This body joins a tracker's post to a slewing ring and encloses its worm; heights are from the post. The post has a 265 mm opening, a face to 325 mm and 23 M16 bolts on 295 mm, 15 degrees apart with none toward the worm, where the inner ring has its filling plug; they run through into that ring. That ring sits 29 mm up, centred by its 335 mm skirt, 3 mm deep, with four M8 screws midway between bolts. The toothed ring sweeps 430 mm, 32 to 66 mm up. The worm, 76 mm thick, lies 52 mm up and 237.6 mm off centre. Its needle bearings, 82 mm outside, sit 95 to 120 mm from its middle; caps close the ends at 165 mm, each with an 82 mm spigot that reaches in to the bearing, a 2 mm O-ring round the spigot's root and four M12 screws at 52.5 mm radius, 21 degrees off level. A 460 mm rubber seal, 12 mm deep, fits the top at 107.5 mm. Worm thrust is 229 kN either way, borne by the caps; greased, outdoors, 2,000 a year.

The thrust has to get from the barrel to the post bolts, so the floor between barrel and hub is 25 mm thick and 300 mm wide, which gives 31 MPa of mean shear. Elsewhere 7 mm is enough. Such a change of thickness, round a closed tunnel, calls for a casting: GJS-600, sand cast with one core. The pan has 3.5 degrees of draft, and four inner ribs feed the rim from the hub while the iron freezes.

The barrel is 97 mm across, leaving 7.5 mm of wall round the bearing seats, save toward the gear. Its ends swell to 64.5 mm in front of the axis and run into the pan behind it, where the cap screws need iron. Each seat stops at a 78.5 mm lip that locates the bearing and still lets the worm through. Toward the gear, the room for its teeth would thin the seat's wall to 0.4 mm beside this lip, a sliver that could break off into the mesh. So the core leaves a notch there, 26 mm high about the worm's axis, from the window to 98.5 mm from the worm's middle; the iron round it is at least 1.8 mm thick. The teeth push the worm the other way, so the bearing can spare that support. Both seats are bored in one holding, to keep them in line.

The hub's 334.9 mm pilot centres the ring and so sets the gear's centre distance. An O-ring groove lies outside all bolt holes. Three M10 x 1 nipple threads open into the barrel.

CAD program (FreeCAD, mm):

```python
"""Housing."""

import FreeCAD as App
import Part
from FreeCAD import Vector
from math import acos, cos, degrees, radians, sin, tan

HEIGHT, BORE = 110, 265
CENTRES, MESH_Z = 237.6, 52  # the worm's axis
EDGE_BREAK = 0.4  # on the castings' cut edges that a hand meets
RING_THREAD = (8, 1.25, 20, 24)
CAP_THREAD = (12, 1.75, 28, 33)
BARREL_NIPPLE_THREAD = (10, 1, 8, 13)
GREASE_D = 4
TIP_R = 215
RACE_D = 348
HUB_TOP = 29
RING_SCREW_ANGLE = 37.5
INNER_D, PILOT_D, PILOT_PLAY, SKIRT_Z = RACE_D - 1, 335, 0.1, 26
FIXED_D, FIXED_CIRCLE, FIXED_PLACES, FIXED_CLEAR = 325, 295, 24, 17.5
RIM_D, RIM_Z, PAN_DRAFT, PAN_CORNER = 481, 107.5, 3.5, 14
BARREL_R, BARREL_X, BLEND_R = 48.5, 165, 16
LOBE_R, LOBE_X, CORNER_ANGLE = 64.5, 121, 26.5
NIPPLE_X, SPOT_D, SPOT_DEPTH = 136, 14, 0.8
SEAL_D = 460
SEAL_H = 12
PAN_BORE, PAN_WALL, FLOOR_Z, HUB_D = 450, 7, (12, 19), 341
RIB_ANGLES, RIB_W, RIB_T = (0, 60, 120, 180), 20, 16  # inside the pan: they feed the rim from the hub's risers as it freezes
WEB_W, WEB_Z, FRONT_W = 300, (4, 29), 380  # the thick floor and wall that lead the worm's thrust from barrel to hub
HUB_O_RING, HUB_GROOVE, HUB_STEP_Z = (320, 3), (4, 2.3), SKIRT_Z - 1  # groove: width, depth; outside all bolt holes
TUNNEL_D, SEAT_CORE_D, WINDOW, BOSS_CLEAR, CAP_BOSS_D = 80.5, 74, (180, 46), 3, 28  # as cored
NEEDLE_D = 82
NEEDLE_X = 95
SEAT_LIP_D = 78.5
SEAT_NOTCH = (98.5, 26)  # toward the gear, as cored: reach from the worm's middle, height
CAP_SCREW_R = 52.5
CAP_SCREW_ANGLE = 21
O_GROOVE = (87.4, 1.5)
X, Y, Z = Vector(1, 0, 0), Vector(0, 1, 0), Vector(0, 0, 1)


def polar(r, angle):
    return r * cos(radians(angle)), r * sin(radians(angle))


def tapped(mouth, direction, d, pitch, depth, drilled):
    """The cutters of a tapped hole."""
    return [Part.makeCylinder(d / 2, depth, mouth, direction),
            Part.makeCylinder((d - pitch) / 2, drilled, mouth, direction)]


def broken_mouth(x, y, d):
    """Breaks the edge of a hole in the bottom face."""
    return Part.makeCone(d / 2 + EDGE_BREAK, d / 2, EDGE_BREAK, Vector(x, y, 0), Z)


def face_of(points, radii={}):
    """A polygon's face; radii gives the roundings by the corners' indices."""
    corners = []
    for i, p in enumerate(points):
        if i in radii:
            back = (points[i - 1] - p).normalize()
            ahead = (points[(i + 1) % len(points)] - p).normalize()
            half = back.getAngle(ahead) / 2
            inward = (back + ahead).normalize()
            run = radii[i] / tan(half)
            corners.append((p + back * run, p + inward * (radii[i] / sin(half) - radii[i]), p + ahead * run))
        else:
            corners.append((p,))
    edges = []
    for i, corner in enumerate(corners):
        if len(corner) == 3:
            edges.append(Part.Arc(*corner).toShape())
        edges.append(Part.makeLine(corner[-1], corners[(i + 1) % len(corners)][0]))
    return Part.Face(Part.Wire(edges))


def ring_of(section, radii={}, side=1):
    """Turns a section of (r, z) points about Z; the seam lies at the back (side 1) or at the front (-1)."""
    return face_of([Vector(0, side * r, z) for r, z in section], radii).revolve(Vector(), Z, 360)


FIXED_HOLES = [polar(FIXED_CIRCLE / 2, -90 + k * 360 / FIXED_PLACES) for k in range(1, FIXED_PLACES)]  # none at the front, where the inner ring has its filling plug
RING_SCREWS = [polar(FIXED_CIRCLE / 2, RING_SCREW_ANGLE + 90 * k) for k in range(4)]
CAP_SCREWS = [polar(CAP_SCREW_R, a + s * CAP_SCREW_ANGLE) for a in (0, 180) for s in (-1, 1)]
WORM_AXIS = Vector(0, -CENTRES, MESH_Z)
BARREL_NIPPLES = [Vector(x, -CENTRES - r + SPOT_DEPTH, MESH_Z)
                  for x, r in ((-NIPPLE_X, LOBE_R), (0, BARREL_R), (NIPPLE_X, LOBE_R))]
FLAT_ANGLE = CORNER_ANGLE + degrees(acos(BARREL_R / LOBE_R))
CORNER, TANGENT = polar(LOBE_R, CORNER_ANGLE), polar(BARREL_R, FLAT_ANGLE)
FLATS = [(TANGENT[0] + run, s * (TANGENT[1] - run / tan(radians(FLAT_ANGLE)))) for s, run in ((1, 0), (1, 60), (-1, 60), (-1, 0))]
BORE_CUT = [(BORE / 2 + 2, 0), (BORE / 2, 2), (BORE / 2, HUB_TOP - EDGE_BREAK), (BORE / 2 + EDGE_BREAK, HUB_TOP)]
PILOT_R = (PILOT_D - PILOT_PLAY) / 2
PILOT_CUT = [(PILOT_R - 0.8, HUB_TOP), (PILOT_R, HUB_TOP - 0.8), (PILOT_R, HUB_STEP_Z), (INNER_D / 2 + 2, HUB_STEP_Z), (INNER_D / 2 + 2, HUB_TOP + 1), (PILOT_R - 0.8, HUB_TOP + 1)]
HUB_CUT = [(HUB_O_RING[0] / 2 + r, HUB_TOP - z) for r, z in ((0, 0), (0, HUB_GROOVE[1]), HUB_GROOVE, (HUB_GROOVE[0], 0))]
SEAL_CUT = [(PAN_BORE / 2 - 2, RIM_Z - SEAL_H), (SEAL_D / 2, RIM_Z - SEAL_H), (SEAL_D / 2, RIM_Z - 1), (SEAL_D / 2 + 0.4, RIM_Z), (PAN_BORE / 2 - 2, RIM_Z)]
RIM_CUT = [(RIM_D / 2 + r, RIM_Z - z) for r, z in ((-EDGE_BREAK, 0), (0, EDGE_BREAK), (8, 2 * EDGE_BREAK), (8, 0))]  # runs out over the barrel's blend


def pan_radius(z):
    return RIM_D / 2 - (RIM_Z - z) * tan(radians(PAN_DRAFT))


def pan_body(top, side):
    section = [(0, 0), (FIXED_D / 2, 0), (FIXED_D / 2 + FLOOR_Z[0] / 2, FLOOR_Z[0]),  # fixed face
               (pan_radius(FLOOR_Z[0]), FLOOR_Z[0]), (pan_radius(top), top), (0, top)]
    return ring_of(section, {2: 4, 3: PAN_CORNER}, side)


def lobe_body():
    """What an end of the barrel stands out toward the front, with its rounded shoulder; about the worm's axis."""
    foot, sunk = LOBE_X - 13, BARREL_R - 0.2
    section = [(foot - 12, 0), (BARREL_X, 0), (BARREL_X, LOBE_R), (LOBE_X, LOBE_R), (foot, sunk), (foot - 12, sunk)]
    lobe = face_of([Vector(x, r, 0) for x, r in section], {4: 15}).revolve(Vector(), X, 360)
    between_flats = face_of([Vector(0, -y, z) for y, z in FLATS[::-1]]).extrude(X * BARREL_X)
    lobe = lobe.common(between_flats)
    shoulder = [e for e in lobe.Edges
                if e.CenterOfMass.x < LOBE_X + 0.1 and e.CenterOfMass.y < -TANGENT[0] - 0.1
                and (abs(e.CenterOfMass.z) > BARREL_R / 2 or e.CenterOfMass.x > LOBE_X - 0.1)]
    return lobe.makeFillet(6, shoulder)


def housing_body():
    """The outside of the casting: pan, barrel, the blend between them, and the two enlarged ends."""
    # the upper front of the pan, as long as the barrel, carries the blend
    wall = pan_body(RIM_Z + BLEND_R, 1).common(
        Part.makeBox(2 * BARREL_X, RIM_D, RIM_D, Vector(-BARREL_X, -RIM_D, MESH_Z)))
    end = [WORM_AXIS + Vector(-BARREL_X, y, z) for y, z in FLATS]
    nose = Part.Arc(end[0], WORM_AXIS + Vector(-BARREL_X, -BARREL_R, 0), end[-1]).toShape()
    flats = [Part.makeLine(end[i + 1], end[i]) for i in (2, 1, 0)]
    barrel = Part.Face(Part.Wire([nose] + flats)).extrude(X * (2 * BARREL_X))
    body = wall.fuse(barrel).removeSplitter()
    blend = [e for e in body.Edges
             if MESH_Z < e.CenterOfMass.z < RIM_Z and abs(e.CenterOfMass.x) < BARREL_X - 1
             and type(e.Curve) is not Part.Line]
    body = body.makeFillet(BLEND_R, blend)
    body = body.cut(Part.makeBox(2 * RIM_D, 2 * RIM_D, HEIGHT, Vector(-RIM_D, -RIM_D, RIM_Z)))

    lobe = lobe_body()
    body = body.fuse([lobe.rotated(Vector(), Y, a).translated(WORM_AXIS) for a in (0, 180)]).removeSplitter()
    body = body.makeChamfer(EDGE_BREAK, [e for e in body.Edges
                                         if abs(e.CenterOfMass.x) > BARREL_X - 0.1
                                         and e.CenterOfMass.y < CORNER[0] - CENTRES])

    lean = (WEB_Z[1] - WEB_Z[0]) / tan(radians(80))
    web = face_of([Vector(-WEB_W / 2 + lean, 0, WEB_Z[0]), Vector(WEB_W / 2 - lean, 0, WEB_Z[0]),
                   Vector(WEB_W / 2, 0, WEB_Z[1]), Vector(-WEB_W / 2, 0, WEB_Z[1])],
                  {0: 3, 1: 3}).extrude(Vector(0, -CENTRES, 0))
    return body.fuse(pan_body(RIM_Z, -1)).fuse(web).removeSplitter()


def housing_room():
    """The cored room: the pan round its hub and ribs, the worm's tunnel between the bosses for bearings and cap screws, and the window to the pan"""
    ledge = RIM_Z - SEAL_H - 4

    def along_worm(d, length, y=0, z=0):
        return Part.makeCylinder(d / 2, length, WORM_AXIS + Vector(-length / 2, y, z), X)

    bosses = along_worm(2 * (BARREL_R - 1), 2 * BARREL_X)
    bosses = bosses.fuse([along_worm(CAP_BOSS_D, 2 * BARREL_X, y, z) for y, z in CAP_SCREWS])
    bosses = bosses.cut(Part.makeBox(WINDOW[0], RIM_D, RIM_D, WORM_AXIS - Vector(WINDOW[0] / 2, RIM_D / 2, RIM_D / 2)))
    bosses = bosses.cut(Part.makeCylinder(TIP_R + BOSS_CLEAR, 2 * HEIGHT, Vector(0, 0, -HEIGHT)))

    # toward the barrel, wall and floor are thicker
    front = Part.makeBox(FRONT_W, RIM_D, HEIGHT, Vector(-FRONT_W / 2, -RIM_D, 0))
    front = front.cut(Part.makeCylinder(PAN_BORE / 2, 2 * HEIGHT, Vector(0, 0, -HEIGHT)))
    front = front.fuse(Part.makeBox(2 * BARREL_X, RIM_D, WEB_Z[1], Vector(-BARREL_X, -RIM_D, 0)))

    # along the floor and up the wall, with flanks of 45 degrees
    flanks = [(deep, s * (RIB_W / 2 + deep)) for deep, s in ((0, -1), (20, -1), (20, 1), (0, 1))]
    rib = face_of([Vector(BORE / 2, y, HUB_TOP - deep) for deep, y in flanks]).extrude(X * ((RIM_D - BORE) / 2))
    riser = face_of([Vector(pan_radius(0) - RIB_T + deep, y, 0) for deep, y in flanks])
    rib = rib.fuse(riser.extrude(Vector(sin(radians(PAN_DRAFT)), 0, cos(radians(PAN_DRAFT))) * ledge))

    section = [(0, HUB_TOP), (HUB_D / 2, HUB_TOP), (HUB_D / 2, FLOOR_Z[1]),
               *((pan_radius(z) - PAN_WALL, z) for z in (FLOOR_Z[1], ledge - 8)),
               (PAN_BORE / 2, ledge), (PAN_BORE / 2, RIM_Z), (0, RIM_Z)]
    room = ring_of(section, {2: 2.5, 3: PAN_CORNER - PAN_WALL, 4: PAN_CORNER - PAN_WALL}, -1)
    room = room.cut(bosses).cut(front)
    for a in RIB_ANGLES:
        room = room.cut(rib.rotated(Vector(), Z, a))
    window = Part.makeBox(WINDOW[0], BARREL_R, WINDOW[1], Vector(-WINDOW[0] / 2, -CENTRES, WEB_Z[1]))
    room = room.fuse(along_worm(SEAT_CORE_D, 2 * BARREL_X))
    room = room.fuse(along_worm(TUNNEL_D, WINDOW[0]))
    # without this notch, the gear's room would leave a sliver of each seat's wall beside the lip
    reach, height = SEAT_NOTCH
    notch = Part.makeBox(2 * reach, BARREL_R, height, Vector(-reach, -CENTRES, MESH_Z - height / 2))
    return room.fuse(window).fuse(notch).removeSplitter()


housing = housing_body().cut(housing_room())
for section in ([(0, 0), *BORE_CUT, (0, HUB_TOP)], PILOT_CUT, HUB_CUT, SEAL_CUT, RIM_CUT):
    housing = housing.cut(ring_of(section))

holes = []
for x, y in FIXED_HOLES:
    holes.append(Part.makeCylinder(FIXED_CLEAR / 2, HUB_TOP, Vector(x, y, 0)))
    holes.append(broken_mouth(x, y, FIXED_CLEAR))
for x, y in RING_SCREWS:
    holes += tapped(Vector(x, y, HUB_TOP), -Z, *RING_THREAD)
housing = housing.cut(holes)

housing = housing.cut(Part.makeCylinder(SEAT_LIP_D / 2, 2 * BARREL_X, WORM_AXIS - X * BARREL_X, X))
for s in (1, -1):  # bearing seats, O-ring recesses and cap screws
    end, inward = WORM_AXIS + X * (s * BARREL_X), X * -s
    housing = housing.cut(Part.makeCylinder(NEEDLE_D / 2, BARREL_X - NEEDLE_X, end, inward))
    housing = housing.cut(Part.makeCylinder(O_GROOVE[0] / 2, O_GROOVE[1], end, inward))
    screws = []
    for y, z in CAP_SCREWS:
        screws += tapped(end + Vector(0, y, z), inward, *CAP_THREAD)
    housing = housing.cut(screws)

for spot in BARREL_NIPPLES:
    housing = housing.cut(Part.makeCylinder(SPOT_D / 2, 2, spot, -Y))
    housing = housing.cut(tapped(spot, Y, *BARREL_NIPPLE_THREAD))
    housing = housing.cut(Part.makeCylinder(GREASE_D / 2, LOBE_R - SEAT_CORE_D / 2, spot, Y))

result = housing
Part.show(result)
```
